This part carries the chuck of a small lathe and turns at up to 2,500 rpm, with up to 8 N m at half that speed, while the cut pushes 1,000 N sideways 100 mm in front of the chuck's back face, which is the datum. The chuck has a 95 mm register recess 4 mm deep and three M8 studs on 108 mm, with nuts behind; two taper roller bearings of 45 mm bore and 20 mm width lie with their outer faces 37 and 168 mm behind the datum, and from there a spacer, gear and pulley of 40 mm bore fill 78 mm, driven by an 8 × 7 × 45 key centred 220.5 mm back and held by an M40x1.5 nut 12 mm wide. Bar of 22 mm must pass through, Morse 4 centres must fit the front, and we need 1,500 a year.

Run-out and stiffness rule here, not strength. At the front bearing the cut bends the shaft with about 147 N m, which gives only some 20 N/mm² in a 45 mm section bored to 29 mm by the Morse taper. I turn it from 42CrMo4, then harden and grind it, so that the seats stay true and the socket resists wear.

The chuck flange is 125 mm across and 14 mm thick, with three 9 mm holes for the studs. The register stands 3.5 mm proud, less than the recess, so the chuck seats on the flange's face. The through bore is 26 mm.

The front journal is 45.03 mm, a firm fit against a 54 mm shoulder. The rear one is only 45.01 mm, because the nut must be able to push that bearing along to set the preload. Between them the shaft drops to 44 mm, so the front bearing, once past the rear journal, slides freely up to its seat. A 37.5 mm groove ends the thread.

CAD program (OpenSCAD, mm):

```openscad
// Spindle. z runs along its axis towards the chuck, whose back face lies at z = 34.

$fn = 180;

eps = 0.01;

function polar(r, angle, centre = [0, 0]) = centre + r * [cos(angle), sin(angle)];

function bearing_to(a, b) = atan2(b[1] - a[1], b[0] - a[0]);

// The angle between sides a and b of a triangle.
function corner(a, b, opposite) = acos((a * a + b * b - opposite * opposite) / (2 * a * b));

// The angle at which a gear's teeth fall into those of its mate.
function meshed(turn, teeth, centre, other_teeth, other_centre) =
    let (line = bearing_to(centre, other_centre))
    line + 180 + 180 / other_teeth - (turn - line) * teeth / other_teeth;

SLIP = 0.02;
SNUG = 0.01;
TIGHT = 0.03;
CLEARANCE = 9;  // M8
KEY_WIDTH = 8;
KEY = [7, 4];  // DIN 6885: height, depth in shaft
WAY_Z = 180;
CENTRE_HEIGHT = 125;
AXIS_Z = WAY_Z + CENTRE_HEIGHT;
HEAD_L = 137;
SCREW_Y = -78;
SCREW_Z = 112;
MODULE = 1.25;
JOURNAL = 45;
BEARING_SUNK = 3;
SPINDLE_BORE = 26;
SPINDLE_SEAT = 40;
SPINDLE_END = -235;
MT4 = [31.267, 0.0519, 107];  // mouth, taper, depth
CHUCK_D = 125;
FLANGE_X = 20;
CHUCK_X = 34;
REGISTER = 95;
STUD_CIRCLE = 108;
PULLEY_X = -184;
PULLEY_STEP = 14;
PULLEY_END = PULLEY_X - 2 * PULLEY_STEP;
SPINDLE_KEY_X = -186.5;
SPACER_D = 54;
SPINDLE_NOSE = CHUCK_X + 3.5;
JOURNALS = [[5 - HEAD_L, 27 - HEAD_L], [-26, -BEARING_SUNK - 2]];
REAR_JOURNAL = JOURNAL + SNUG;  // the nut must be able to push the rear cone
FRONT_JOURNAL = JOURNAL + TIGHT;
COUNTER_AT = polar(MODULE * 24, 245);
IDLER_AT = polar(MODULE * 20, 245 + corner(24, 20, 20));
INPUT_TURN = (meshed(0, 24, [0, 0], 24, COUNTER_AT)
    - meshed(meshed(0, 24, [0, 0], 16, IDLER_AT), 16, IDLER_AT, 24, COUNTER_AT)) / 2;
CHANGE_MODULE = 1.5;
INPUT_AT = [SCREW_Y, SCREW_Z];
SPINDLE_AT = [0, AXIS_Z];
LOWER_R = CHANGE_MODULE * (20 + 80) / 2;
UPPER_R = LOWER_R + CHANGE_MODULE * (30 + 75) / 2;
ARM_TURN = bearing_to(INPUT_AT, SPINDLE_AT)
    + corner(norm(SPINDLE_AT - INPUT_AT), UPPER_R, CHANGE_MODULE * (40 + 60) / 2);
LOWER_AT = polar(LOWER_R, ARM_TURN, INPUT_AT);
UPPER_AT = polar(UPPER_R, ARM_TURN, INPUT_AT);
LOWER_TURN = meshed(INPUT_TURN, 80, INPUT_AT, 20, LOWER_AT);
UPPER_TURN = meshed(LOWER_TURN, 75, LOWER_AT, 30, UPPER_AT);
SPINDLE_TURN = meshed(UPPER_TURN, 60, UPPER_AT, 40, SPINDLE_AT);
KEY_TURN = SPINDLE_TURN - 9 * floor(SPINDLE_TURN / 9);

// Revolves a closed profile of [diameter, z] about z.
module turned(profile) {
    rotate_extrude()
        polygon([for (p = profile) [p[0] / 2, p[1]]]);
}

// A shaft or sleeve from z = start through steps of [diameter, end];
// edge chamfers its ends, shoulder its steps and bore.
module stepped(start, steps, bore, edge, shoulder) {
    first = steps[0][0];
    last = steps[len(steps) - 1][0];
    end = steps[len(steps) - 1][1];
    lead = edge[0];
    tail = edge[1];
    c = min(shoulder, lead, bore);

    turned([
        [first - 2 * lead, start],
        [first, start + lead],
        for (i = [0 : len(steps) - 2])
            let (
                a = steps[i][0],
                z = steps[i][1],
                b = steps[i + 1][0],
                s = abs(a - b) > 1.5 ? shoulder : 0
            )
            each concat(
                [[a, b < a ? z - s : z]],
                s > 0 ? [[max(a, b) - 2 * s, z]] : [],
                [[b, b > a ? z + s : z]]
            ),
        [last, end - tail],
        [last - 2 * tail, end],
        [bore + 2 * c, end],
        [bore, end - c],
        [bore, start + c],
        [bore + 2 * c, start]
    ]);
}

module screw_holes(circle_d, z, depth) {
    for (k = [0 : 2])
        rotate([0, 0, 120 * k])
            translate([circle_d / 2, 0, z - depth - eps])
                cylinder(d = CLEARANCE, h = depth + 2 * eps);
}

module make_key(width, length) {
    rotate([90, 0, 90])
        linear_extrude(KEY[0])
            hull()
                for (side = [-1, 1])
                    translate([0, side * (length - width) / 2])
                        circle(d = width);
}

module keyseat(d, width, z, length, turn = 0) {
    rotate([0, 0, turn])
        translate([d / 2 - KEY[1], 0, z])
            make_key(width, length);
}

module morse_socket(size, mouth_z) {
    mouth = size[0];
    taper = size[1];
    depth = size[2];
    translate([0, 0, mouth_z - depth])
        cylinder(d1 = mouth - taper * depth, d2 = mouth + taper * eps, h = depth + eps);
}

rear = JOURNALS[0];
front = JOURNALS[1];

difference() {
    stepped(SPINDLE_END, [
        [SPINDLE_SEAT, PULLEY_END - 1],
        [37.5, PULLEY_END + 2],
        [SPINDLE_SEAT - SLIP, rear[0] - 2],
        [SPINDLE_SEAT - 0.6, rear[0]],
        [REAR_JOURNAL, rear[1]],
        [JOURNAL - 1, front[0]],
        [FRONT_JOURNAL, front[1]],
        [JOURNAL - 0.6, -BEARING_SUNK],
        [SPACER_D, FLANGE_X],
        [CHUCK_D, CHUCK_X],
        [REGISTER, SPINDLE_NOSE]
    ], bore = SPINDLE_BORE, edge = [1, 0.8], shoulder = 0.5);
    morse_socket(MT4, SPINDLE_NOSE);  // Morse 4
    keyseat(SPINDLE_SEAT, KEY_WIDTH, SPINDLE_KEY_X, 45, KEY_TURN);
    screw_holes(STUD_CIRCLE, CHUCK_X, CHUCK_X - FLANGE_X);
}
```
